Between a walking robot's pelvis and torso we need a body that turns on the yaw drive, holds two tilt drives and carries the torso's universal joint. From the yaw output's face (z = 0; 46 mm flange entering 1 mm, six M4 on 30 mm, three 5 mm dowels on 24 mm), the 59 mm tilt drives lie across at z = 40, output faces at x = ±68, cases seated 2 to 44 mm behind these, with eight M3 radial threads 10 mm behind, 45 degrees apart, of which we use four; the joint's cross pivots fore and aft at z = 101, with faces at y = ±20 and 14 mm pins whose heads seat 7.5 mm outside them. The pins take 3.2 kN together, up or down, and each tilt drive 50 N m; two fingers must reach the drives' inner plugs from behind, and M3 cable clips sit at (-11, -43, 20), (-10, 40, 73) and (-8, 44, 12). We make 2,000 a year, for indoor use.

One piece has to keep three drive axes and a pivot in line, and it is mostly hollow, so I cast it in A356 by lost wax, heat treat it to T6 and machine only the seats.

The main body is a 66 mm barrel lying across, which leaves 3.5 mm of wall round each 59 mm bore. The middle stays 56 mm as cast, so each drive stops on a 1.5 mm shoulder. A 54 mm round foot meets the yaw output. Its screws clamp 4.5 mm of floor and are reached from above through a 38.5 mm well that passes through the empty barrel.

Two ears rise to the pivot, 7.2 mm thick and 40 mm wide there, with 0.8 mm to the cross. If each pin takes 1.6 kN, its bore sees 1,600/(14 × 6.7) = 17 MPa. A small cross hole in each ear takes a set screw that keeps the pin. The rear has a 44 by 26 mm window for fingers and leads, and three posts carry the clips.

The model, in CadQuery:

```python
"""Waist base."""

import math
import cadquery as cq

WAIST_BARREL, WAIST_RISE = 40, 101
WAIST_HALF = 68  # leaves 8 mm between the two drives' plugs, to draw them
WAIST_OUTER = 66
# the waist drive, whose output flange carries the base
C_BORE, C_BOLTS, C_BOLT, C_CIRCLE, C_PIN, C_PIN_CIRCLE = 40, 6, 4, 30, 5, 24
# the two tilt drives in the barrel
D_D, D_SIDE_SCREW = 59, 3
CASE_FRONT, CASE_BACK, SIDE_SCREW_Z = 2, 44, 10
PILOT = 1
LEAD_IN = 0.4
STOCK = 1.5
GAP = 0.8
PIVOT_SHANK, PIVOT_HEAD = 14, 17
PIVOT_EAR = 7.2
PIVOT_SEAT = 7.5
KEEPER_Z = 4
WAIST_EAR = 20
CROSS_HALF = 20
PITCH = {3: 0.5, 4: 0.7, 5: 0.8, 6: 1.0}
CLEARANCE = {3: 3.4, 4: 4.5, 5: 5.5, 6: 6.6}
CAP_HEAD = {3: 5.5, 4: 7, 5: 8.5}
GRIP = {3: 3.5, 4: 4.5, 5: 6.5}  # metal under the head of an output screw, whose tip so stays clear of the planets
SUNK = 0.1  # countersunk heads lie this far under the surface
CORNERS = (45, 135, 225, 315)
CLIP_THREAD = 6.5
# place, outward direction and post height of each cable clip
WAIST_CLIPS = (
    ((-11, -43, 20), (0, -1, 0), 24),
    ((-10, 40, 73), (0, 1, 0), 18),
    ((-8, 44, 12), (0, 1, 0), 24),
)


def turned(corners, origin, out):
    """A turned solid from its corners (diameter, z), with its z along out."""
    solid = (
        cq.Workplane("XZ")
        .polyline([(d / 2, z) for d, z in corners])
        .close()
        .revolve(360, (0, 0, 0), (0, 1, 0))
        .val()
    )
    return cq.Workplane(obj=solid.moved(cq.Location(cq.Plane(origin, normal=out))))


def tapped(m, depth, origin, out, run_out=2):
    """A blind thread that runs down from its origin, with the tap drill's run-out in pitches."""
    core, drilled = m - PITCH[m], depth + run_out * PITCH[m]
    return turned(
        [(0, 0.5), (m, 0.5), (m, -depth), (core, -depth), (core, -drilled), (0, -drilled - 0.3 * core)],
        origin, out,
    )


def countersunk(m, depth, origin, out):
    """A hole for an ISO 10642 screw whose head lies at its origin."""
    head, hole = 2.24 * m, CLEARANCE[m]
    return turned(
        [(0, 1), (head + 2, 1), (hole, (hole - head) / 2), (hole, -depth), (0, -depth)],
        origin, out,
    )


def bored(d, depth, origin, out, lead_in=LEAD_IN):
    """A seat that runs down from its origin, with its lead-in."""
    return turned(
        [(0, 0.2), (d + 2 * lead_in + 0.4, 0.2), (d, -lead_in), (d, -depth), (0, -depth)],
        origin, out,
    )


def ear(hub, length, foot):
    """A teardrop plate with its outer edge rounded, on the front of the cross."""
    lean = math.asin((foot - hub) / length)
    x0, y0 = hub * math.cos(lean), hub * math.sin(lean)
    x1, y1 = foot * math.cos(lean), foot * math.sin(lean)
    return (
        cq.Workplane("XZ", origin=(0, -CROSS_HALF - GAP, WAIST_RISE))
        .moveTo(x0, y0)
        .threePointArc((0, hub), (-x0, y0))
        .lineTo(-x1, y1 - length)
        .threePointArc((0, -length - foot), (x1, y1 - length))
        .close()
        .extrude(PIVOT_EAR)
        .faces("<Y")
        .edges()
        .fillet(1)
    )


# barrel
barrel_half = WAIST_HALF - CASE_FRONT
part = (
    cq.Workplane("YZ", origin=(-barrel_half, 0, WAIST_BARREL))
    .circle(WAIST_OUTER / 2)
    .extrude(2 * barrel_half)
    .edges("%CIRCLE")
    .fillet(2)
)

# foot, with a fillet where it meets the barrel
foot = (
    cq.Workplane("XY", origin=(0, 0, -PILOT))
    .circle(54 / 2)
    .extrude(26 + PILOT)
    .faces("<Z")
    .edges()
    .chamfer(0.8)
)
part = (
    part.union(foot)
    .edges(cq.selectors.BoxSelector((-40, -40, 5), (40, 40, 35), boundingbox=True))
    .fillet(3)
)

# ears and clip posts
front_ear = ear(WAIST_EAR, 42, 21)
part = part.union(front_ear).union(front_ear.mirror("XZ"))
for origin, out, height in WAIST_CLIPS:
    part = part.union(cq.Workplane(cq.Plane(origin, normal=out)).circle(8 / 2).extrude(-height))

# hollows
part = part.cut(
    cq.Workplane("YZ", origin=(-WAIST_HALF, 0, WAIST_BARREL))
    .circle(D_D / 2 - STOCK)
    .extrude(2 * WAIST_HALF)
)
well_d = C_CIRCLE + CAP_HEAD[C_BOLT] + 1.5  # clears the heads of all output screws
part = part.cut(
    cq.Workplane("XY", origin=(0, 0, GRIP[C_BOLT]))
    .circle(well_d / 2)
    .extrude(WAIST_RISE - GRIP[C_BOLT])
)
part = part.cut(
    cq.Workplane("XZ", origin=(0, 15, WAIST_BARREL))
    .rect(44, 26)
    .extrude(-30)
    .edges("|Y")
    .fillet(7)
)  # way for the leads, and for two fingers to their plugs

# H7 bores with a shoulder for the cartridges, and the holes of their radial screws
for side in (1, -1):
    part = part.cut(
        bored(D_D, CASE_BACK - CASE_FRONT, (side * barrel_half, 0, WAIST_BARREL), (side, 0, 0))
    )
    for angle in CORNERS:
        y, z = math.cos(math.radians(angle)), math.sin(math.radians(angle))
        radius = WAIST_OUTER / 2 - SUNK * 2 / 2 * 1 if False else (WAIST_OUTER - 2 * SUNK) / 2
        spot = (side * (WAIST_HALF - SIDE_SCREW_Z), radius * y, WAIST_BARREL + radius * z)
        part = part.cut(
            countersunk(D_SIDE_SCREW, (WAIST_OUTER - D_D) / 2 + 0.5, spot, (0, y, z))
        )

# a pilot recess for the output flange, three reamed dowel holes and the screw holes
part = part.cut(
    cq.Workplane("XY", origin=(0, 0, -PILOT - 0.5)).circle((C_BORE + 6) / 2).extrude(PILOT + 0.5)
)
part = part.cut(
    cq.Workplane("XY", origin=(0, 0, -1))
    .polarArray(C_PIN_CIRCLE / 2, 90, 360, 3)
    .circle(C_PIN / 2)
    .extrude(9)
)
part = part.cut(
    cq.Workplane("XY", origin=(0, 0, -1))
    .polarArray(C_CIRCLE / 2, 0, 360, C_BOLTS)
    .circle(CLEARANCE[C_BOLT] / 2)
    .extrude(9)
)

# clip threads
for origin, out, height in WAIST_CLIPS:
    part = part.cut(tapped(3, CLIP_THREAD, origin, out))

# pivot holes, with spot faces under the pins' heads and set screws that keep the pins
for side in (1, -1):
    out = (0, side, 0)
    seat = (0, side * (CROSS_HALF + PIVOT_SEAT), WAIST_RISE)
    part = part.cut(
        cq.Workplane(cq.Plane(seat, normal=out))
        .circle((PIVOT_HEAD + 1) / 2)
        .extrude(GAP + PIVOT_EAR - PIVOT_SEAT)
    )
    part = part.cut(bored(PIVOT_SHANK, PIVOT_SEAT, seat, out))
    part = part.cut(
        cq.Workplane("XY", origin=(0, side * (CROSS_HALF + KEEPER_Z), WAIST_RISE))
        .circle(3 / 2)
        .extrude(WAIST_EAR + 1)
    )

result = part
```
